Above a robot's base the electrical harness crosses an open gap between the turntable's centre boss and a steel bridge plate. I need that gap closed, since the space inside leads down to the air-purged electrical bay.

Datum is the boss's top face. The boss has a recess 114.5 across and 3 deep around a 108 hole. The bridge plate's underside is 175 above the face and is held there by its own spacers, 16 thick, standing 70 either side of the centre. An air fitting comes down through the plate and reaches out to 48 from the centre.

Pressure inside is about 0.5 kPa. Boss and plate turn together, so nothing moves. Both ends may be sealed with sealant. Solvent mist outside. 400 a year.

With the plate on its own spacers, this part carries only 0.5 kPa and the odd knock from a fitter. A length of S235 tube, sawn square and painted, does it without any tooling, given a light cut on the lathe at its lower end and an earth stud.

Stock tube is 114.3 mm across, which would leave only 0.1 mm all round in the recess, and the paint would fill that. So the lowest 4 mm is turned to 114 mm and left unpainted, which leaves 0.25 mm all round for sealant. The tube also clears the spacers: they begin 62 mm from the centre, the tube ends at 57, so there is 5 mm between.

A 2 mm wall leaves a bore of 110. That is wider than the 108 hole below, so the tube's edge stays out of the harness's way, and it clears the air fitting by 7 mm.

From the recess's floor to the plate there are 178 mm: 175 to the plate and 3 in the recess. A tube of that length would leave nothing for sealant or for the saw's error: cut 0.5 mm long, it would lift the plate off its spacers and take the load of its screws. So it is cut to 177 mm, give or take 0.5, and sealant fills the 0.5 to 1.5 mm under the plate. The recess locates the lower end, so no flange or screw is needed.

Paint and sealant insulate the tube from boss and plate, so without an earth it would gather a static charge and could spark in the solvent mist. It therefore has an M6 x 16 stud, welded to its outside 40 mm above the boss's face, for a short lead to the M6 earth screw on top of the boss. The stud stands 45° round from a spacer, where it also leaves the way down to that screw free, and its thread is masked from the paint. The lead, 4 mm² and 100 mm long with an M6 ring lug at each end, and an M6 lock nut for the stud are asked of the harness's designer.

The part in build123d (millimetres):

```python
"""Harness tube."""

from build123d import *

BRIDGE_RISE = 175
HARNESS_TUBE = (114, 2, 3)  # shuts the way down to the foot's bay, between boss and bridge: diameter at its lower end, wall, and how deep it stands in the boss
TUBE_STOCK = (114.3, 4)  # diameter as bought, and the length at the lower end that is turned down and left unpainted
SEALANT_GAP = 1  # under the bridge
EARTH_STUD = (6, 16, 40, 45)  # M6, its thread drawn plain: diameter, length, height above the boss, and angle from +x; the bridge's spacers stand on y


def section(points, edge=0):
    """A half section through corners (r, z), with its outside corners chamfered."""
    corners, turn = [], sum(a[0] * b[1] - a[1] * b[0] for a, b in zip(points, points[1:] + points[:1]))
    for before, here, after in zip(points[-1:] + points, points, points[1:] + points[:1]):
        here, back, on = Vector(here), Vector(before) - Vector(here), Vector(after) - Vector(here)
        if edge and here.X and on.cross(back).Z * turn > 0 and abs(back.dot(on)) < 1e-6 and min(back.length, on.length) > 1.9 * edge:
            corners += [here + back.normalized() * edge, here + on.normalized() * edge]
        else:
            corners.append(here)
    return Face(Wire.make_polygon([(c.X, 0, c.Y) for c in corners]))


def steps(z, *lengths):
    """Corners of a stepped shaft or bore that starts at z: each length is (diameter, where it ends)."""
    corners = []
    for d, end in lengths:
        corners += [(d / 2, z), (d / 2, end)]
        z = end
    return corners


def turn(outside, inside=None, edge=0.5, mode=Mode.ADD):
    """Revolves the section between an outside and a bore, both listed from the same end."""
    inside = inside or [(0, outside[0][1]), (0, outside[-1][1])]
    revolve(section(outside + inside[::-1], edge), Axis.Z, mode=mode)


d, wall, sunk = HARNESS_TUBE
stock_d, turned = TUBE_STOCK
stud_d, stud_length, stud_z, stud_angle = EARTH_STUD
top = BRIDGE_RISE - SEALANT_GAP
with BuildPart() as tube:
    turn(steps(-sunk, (d, turned - sunk), (stock_d, top)), steps(-sunk, (stock_d - 2 * wall, top)), 0)
    stud = Solid.make_cylinder(stud_d / 2, stud_length + 1, Plane((stock_d / 2 - 1, 0, stud_z), z_dir=(1, 0, 0)))  # starts 1 deep in the wall, as its weld
    add(stud.rotate(Axis.Z, stud_angle))

result = tube.part
```
